A model aeroplane's tail body is parted on its centre plane, and this is the right half. The datum is where, in side view, the rudder's hinge line, leaning back 7.5°, crosses the tail boom's axis. From there forward: a fin tongue 8 mm thick sits from 23 to 61 mm, let 20 mm into a top face 16 above the axis; a socket, 19.4 mm square with 4.5 mm chamfers, runs from 68 to 164 and takes the 16 mm boom from the front. Stabiliser rods of 3.9 and 2.9 mm cross at 74 and 123, 2 above the axis; a 10 mm latch crosses at 106, with its screw from below. Lead sockets for the elevators' servos, 9.8 by 4 mm, are glued in from the sides at 86, 0.5 above the axis, and the rudder servo's lead comes down from the fin at 76. The fin's fairing ends in a toe, let 3 mm into the top face from 134 to 158. The stabiliser's root stands 17 mm from the centre plane. The left half has 6 mm pegs, 4 long, at 16 (4 above the axis) and 120 (24 below). Landings put 15 N on a shoe underneath, 12 mm wide, 34 long and centred at 114; its inside is an arc of 28 mm radius about a point 10 below the axis. The rudder is 8 mm thick at its hinge, a tape along the left face, and swings 20°. 1,500 a year.

The body fairs the socket, seats the fin and carries the landing skid, with most of the load in the socket. Light EPO bead foam is enough, steam-moulded. Parting on the centre plane opens every hollow to the mould and lets the halves close round the socket.

Its side is flat at 17 mm, where the stabiliser's root meets it, and about 7 mm of foam stays beside the socket. Seats for bonded parts are 0.1 mm larger all round, for the glue. The rods pass through holes 0.3 mm wider than they are, and the latch has a way of its own.

Behind, the half thins to 4 mm, half the rudder's thickness. This keel runs down below the boom and lengthens the rudder's hinge; its edge leans 15° for the tape. Below, a rounded skid is cut to the shoe's arc, and half of a 5.4 mm hole lets a driver reach the latch's screw. Two tapered holes, 4.3 mm deep, take the pegs.

CAD program (build123d, mm):

```python
"""Right tail half. x runs forward, y left and z up; the brief's datum is at x = 50, y = 0, z = 42."""

import math
from functools import cache
from typing import NamedTuple
from build123d import *

GLUE = 0.1  # bond line
PLAY = 0.2  # on the diameter of a sliding tube
BOOM_D = 16
BOOM_Z = 42
PEG_D, PEG_H = 6, 4
HEAD_ROOM = 5.4
EDGE_T = 3  # the least wall of moulded foam
RIB_T = 2


class Spar(NamedTuple):
    """A carbon sleeve moulded into a panel, and the joiner that slides into it."""
    x: float
    z: float
    d: float
    joiner: float  # the sleeve's bore; the joiner is ground a tenth under it
    end: float  # y of the sleeve's outer end
    reach: float  # y of the joiner's end
    saddles: tuple  # where the mould cradles the sleeve; at the last a pin holds it down


STAB_SPAR = Spar(124, 0, 5, 4, 161, 110, (70, 154))
STAB_PIN = Spar(173, 0, 4, 3, 37, 33, ())


class Latch(NamedTuple):
    """A barbed arm, held by one screw, that springs down behind a root rib. The top of the rib's window stops its lift."""
    x: float
    z: float  # of the rib's edge that the barb catches
    arm: float  # thickness
    barb: float
    lift: float
    height: float  # over the catching edge, where the screw holds it
    catch: float  # y of the barb's face
    nose: float  # from there to the tip


LATCH_W = 10
LATCH_ROOM = 0.3
STAB_Z = 44
STAB_Y = 17
STAB_LEAD_X = 136
STAB_PLUG_Z = -1.5
STAB = Pos(0, 0, STAB_Z)
STAB_FOAM_Y = STAB_Y + RIB_T
STAB_LATCH = Latch(156, -3.5, 1.6, 1, 1.5, 5, STAB_FOAM_Y + 0.5, 10)
FIN_Z, FIN_TOP, RUDDER_TOP_X, RUDDER_LEAN, RUDDER_HORN_Z, FIN_LAND, FIN_LEAD_X, KEEL_Z = 58, 217, 27, 7.5, 101, 8, 126, 15
FIN_ROWS = [(KEEL_Z, 42, 200, 9, FIN_LAND), (28, 25, 200, 9, FIN_LAND), (46, 19, 200, 20, FIN_LAND), (FIN_Z, 17, 208, 20, FIN_LAND),
            (63, 16, 193, 16, FIN_LAND), (73, 14.5, 181, 14, FIN_LAND), (104, 10, 157, 13.5, FIN_LAND), (106, 12, 155.5, 13.5, FIN_LAND),
            (200, 1, 85, 10, FIN_LAND), (212, 0, 71, 9, FIN_LAND), (FIN_TOP, 3, 57, 6, 5.5)]
TONGUE_X, TONGUE_L, TONGUE_H, TOE_X, TOE_H = 92, 38, 20, 184, 3
TAIL_ROWS = [(59, 9, 35, 56), (68, 14, 32, FIN_Z), (98, STAB_Y, 30, FIN_Z), (200, STAB_Y, 27, FIN_Z), (212, 16, 27.5, FIN_Z), (240, 12, 30, 55)]
TAIL_SKID_ROWS = [(132, 6, 14, 36), (148, 9, 8, 36), (165, 10, 3, 36), (180, 9.5, 8, 36), (191, 7, 24, 36)]
SHOE_X = 164
SHOE_Z = 32
SHOE_R = 28
SHOE_L = 34
TAIL_PEGS = [(66, 46), (170, 18)]
SOCKET_REAR = 118
SOCKET_FRONT = 214
SOCKET_W = 19.4
SOCKET_CHAMFER = 4.5
HINGE_GAP = 0.5
HINGE_ROOT = 0.6
HINGE_BEVEL = 15
LAND = 7
ARM_R = 15
ARM_T = 2
HORN_H = 14
BALL_SEAT = 3
LINK_L = 17
ROD_IN = 7
LONG_ROD = 38
SHROUD_W = 9.8
SHROUD_T = 4


def rudder_x(z):
    return RUDDER_TOP_X + (FIN_TOP - z) * math.tan(math.radians(RUDDER_LEAN))


class Control(NamedTuple):
    """A control surface with its four-bar: servo arm, pushrod, horn."""
    name: str
    hinge: Vector  # on the hinge line, in the horn's plane
    ahead: Vector
    along: Vector  # the servo shaft's direction
    out: Vector  # toward the face that carries horn and servo
    thick: float  # at the hinge
    sunk: float  # from the hinge line to the servo's middle
    taper: float  # of the face under the horn
    throw: float
    rod: float  # its wire's length
    facing: int = 1  # -1: the servo's shaft is at its rear end

    def at(self, ahead=0.0, along=0.0, out=0.0):
        return self.hinge + self.ahead * ahead + self.along * along + self.out * out

    def section(self, along=0.0):
        """The plane across the hinge: x ahead, y out."""
        return Plane(self.at(along=along), self.ahead, self.ahead.cross(self.out))

    @property
    def horn(self):
        return self.section().location * Pos(-LAND, self.thick) * Rot(0, 0, self.taper)

    @property
    def horn_eye(self):
        return (self.horn * Pos(LAND, HORN_H)).position

    @property
    def arm_eye(self):
        drop = self.sunk + ARM_R - (self.horn_eye - self.hinge).dot(self.out)
        return self.horn_eye + self.ahead * math.sqrt((self.rod + 2 * (LINK_L - ROD_IN)) ** 2 - drop**2) + self.out * drop

    @property
    def shaft(self):
        return self.arm_eye - self.out * ARM_R

    @property
    def servo(self):
        return Plane(self.shaft, self.ahead * self.facing, self.along).location

    @property
    def arm(self):
        return Plane(self.shaft, self.out, self.along).location

    @property
    def eyes(self):
        """Horn and arm, each with x toward the other."""
        return [Plane(a, b - a, self.along).location for a, b in ((self.horn_eye, self.arm_eye), (self.arm_eye, self.horn_eye))]

    @property
    def balls(self):
        return [eye * Pos(0, 0, ARM_T / 2 + BALL_SEAT) for eye in self.eyes]

    @property
    def wire(self):
        return self.balls[0] * Pos(LINK_L - ROD_IN, 0, 0) * Rot(0, 90, 0)

    @property
    def leverage(self):
        return (self.horn_eye - self.hinge).length / ARM_R


FORE, LEFT, UP = Vector(1, 0, 0), Vector(0, 1, 0), Vector(0, 0, 1)
RUDDER = Control("rudder", Vector(rudder_x(RUDDER_HORN_Z), FIN_LAND / 2, RUDDER_HORN_Z), FORE.rotate(Axis.Y, -RUDDER_LEAN), UP.rotate(Axis.Y, -RUDDER_LEAN), -LEFT,
                 FIN_LAND, 7, 5.5, 20, LONG_ROD, -1)


def outline(plane, points, radius=0.0):
    with BuildSketch(plane) as sketch:
        Polygon(*points, align=None)
        if radius:
            fillet(sketch.vertices(), radius)
    return sketch.sketch


def prism(sketch, way, depth, taper=0.0):
    with BuildPart() as part:
        extrude(sketch, amount=depth, dir=way, taper=taper)
    return part.part


def block(x0, x1, y0, y1, z0, z1):
    return Solid.make_box(x1 - x0, y1 - y0, z1 - z0, Plane((x0, y0, z0)))


def rod(d, start, way, length):
    return Solid.make_cylinder(d / 2, length, Plane(start, z_dir=way))


def round_section(x, half, low, high, share=0.7, inset=0.0):
    with BuildSketch(Plane.YZ.offset(x)) as sketch:
        with Locations((0, (low + high) / 2)):
            RectangleRounded(2 * (half - inset), high - low - 2 * inset, share * min(half, (high - low) / 2) - inset)
    return sketch.sketch


def tail_section(plane, hinge, rear, front, thick, land):
    """Symmetric, with parallel lands on each side of the hinge."""
    crest = (hinge + front) / 2 + LAND / 2
    with BuildSketch(plane) as sketch:
        with BuildLine():
            for side in (1, -1):
                Polyline((rear, side * EDGE_T / 2), (hinge - LAND, side * land / 2), (hinge + LAND, side * land / 2))
                Bezier((hinge + LAND, side * land / 2), (crest - 10, side * thick / 2), (crest, side * thick / 2))
                Bezier((crest, side * thick / 2), ((crest + front) / 2, side * thick / 2), (front, side * thick * 0.4), (front, 0))
            Line((rear, EDGE_T / 2), (rear, -EDGE_T / 2))
        make_face()
    return sketch.sketch


def flank(depth):
    """Half the width of the hinge's V, so far under the tape."""
    return HINGE_GAP + (depth - HINGE_ROOT) * math.tan(math.radians(HINGE_BEVEL))


def behind_hinge(control, start, end, side):
    """All behind one flank of the hinge's V, from start to end along it: side 1 is the fixed flank, -1 the moving one."""
    depth, reach = 22, 80
    points = [(side * HINGE_GAP, -2), (side * HINGE_GAP, HINGE_ROOT), (side * flank(depth), depth), (-reach, depth), (-reach, -2)]
    return prism(outline(control.section(start), points), control.along, end - start)


def latch_way(latch, start, end, top):
    """Room for a latch along the span, up to this height over its catching edge."""
    half = LATCH_W / 2 + LATCH_ROOM
    return block(latch.x - half, latch.x + half, start, end, latch.z - latch.barb - LATCH_ROOM, latch.z + top + LATCH_ROOM)


def mirrored(part):
    with BuildPart() as other:
        add(mirror(part, Plane.XZ, mode=Mode.PRIVATE))
    return other.part


def pegs(spots, grow=0.0):
    return [Solid.make_cone(PEG_D / 2 + grow, PEG_D / 2 - 0.4 + grow, PEG_H + 3 * grow, Plane((x, 0, z), z_dir=-LEFT)) for x, z in spots]


def jack_way(x, z, start, end, play):
    """Room for a lead socket, along the span."""
    return block(x - SHROUD_W / 2 - play, x + SHROUD_W / 2 + play, start, end, z - SHROUD_T / 2 - play, z + SHROUD_T / 2 + play)


def fin_toe(grow=0.0):
    """The fairing's thin front end is let into the tail body"""
    z, *row = next(row for row in FIN_ROWS if row[0] == FIN_Z)
    rear, front, thick, land = row
    with BuildPart() as toe:
        extrude(tail_section(Plane.XY.offset(z), rudder_x(z), rear, front + 3 * grow, thick + 2 * grow, land), amount=TOE_H + grow, dir=-UP)
        split(bisect_by=Plane.YZ.offset(TOE_X - grow))
    return toe.part


def rudder_room():
    return behind_hinge(RUDDER, -120, 140, 1)


def socket_section(x, grow=0.0):
    with BuildSketch(Plane.YZ.offset(x)) as sketch:
        with Locations((0, BOOM_Z)):
            Rectangle(SOCKET_W + 2 * grow, SOCKET_W + 2 * grow)
        chamfer(sketch.vertices(), SOCKET_CHAMFER)
    return sketch.sketch


@cache
def tail_rooms():
    return [
        prism(socket_section(SOCKET_REAR - GLUE, GLUE), FORE, SOCKET_FRONT - SOCKET_REAR + 2 * GLUE),
        rod(BOOM_D + 2 * GLUE, (SOCKET_FRONT - 1, 0, BOOM_Z), FORE, 40),
        block(TONGUE_X - TONGUE_L / 2 - GLUE, TONGUE_X + TONGUE_L / 2 + GLUE, -1, FIN_LAND / 2 + GLUE, FIN_Z - TONGUE_H - GLUE, FIN_Z + 1),
        block(FIN_LEAD_X - 5, FIN_LEAD_X + 5, -1, 6, BOOM_Z, FIN_Z + 1),
        fin_toe(GLUE),
        rod(HEAD_ROOM, (STAB_LATCH.x, 0, 0), UP, BOOM_Z),
    ]


def tail_crossings():
    """Joiners, latch and servo leads pass from side to side."""
    ways = [rod(spar.joiner + PLAY, (spar.x, -20, spar.z), LEFT, 40) for spar in (STAB_SPAR, STAB_PIN)]
    return [STAB * way for way in (*ways, latch_way(STAB_LATCH, -20, 20, STAB_LATCH.height), jack_way(STAB_LEAD_X, STAB_PLUG_Z, -20, 20, GLUE))]


@cache
def tail_shell():
    keel = [(rudder_x(KEEL_Z) - 3, KEEL_Z), (140, KEEL_Z), (140, 45), (75, FIN_Z - 1), (rudder_x(FIN_Z - 1) - 3, FIN_Z - 1)]
    shoe = block(SHOE_X - SHOE_L / 2 - GLUE, SHOE_X + SHOE_L / 2 + GLUE, -1, 20, 0, SHOE_Z) - rod(2 * SHOE_R, (SHOE_X, -2, SHOE_Z), LEFT, 30)
    with BuildPart() as shell:
        loft([round_section(*row, 0.45) for row in TAIL_ROWS], ruled=True)
        loft([round_section(*row, 0.55) for row in TAIL_SKID_ROWS])
        extrude(outline(Plane.XZ, keel, 1.5), amount=FIN_LAND / 2, both=True)
        split(bisect_by=Plane.ZX)
        add([shoe, *tail_rooms(), *tail_crossings()], mode=Mode.SUBTRACT)
    return shell.part


@cache
def make_right_tail_half():
    with BuildPart() as half:
        add(mirrored(tail_shell()))
        add([*pegs(TAIL_PEGS, GLUE), rudder_room()], mode=Mode.SUBTRACT)
    return half.part


result = make_right_tail_half()
```
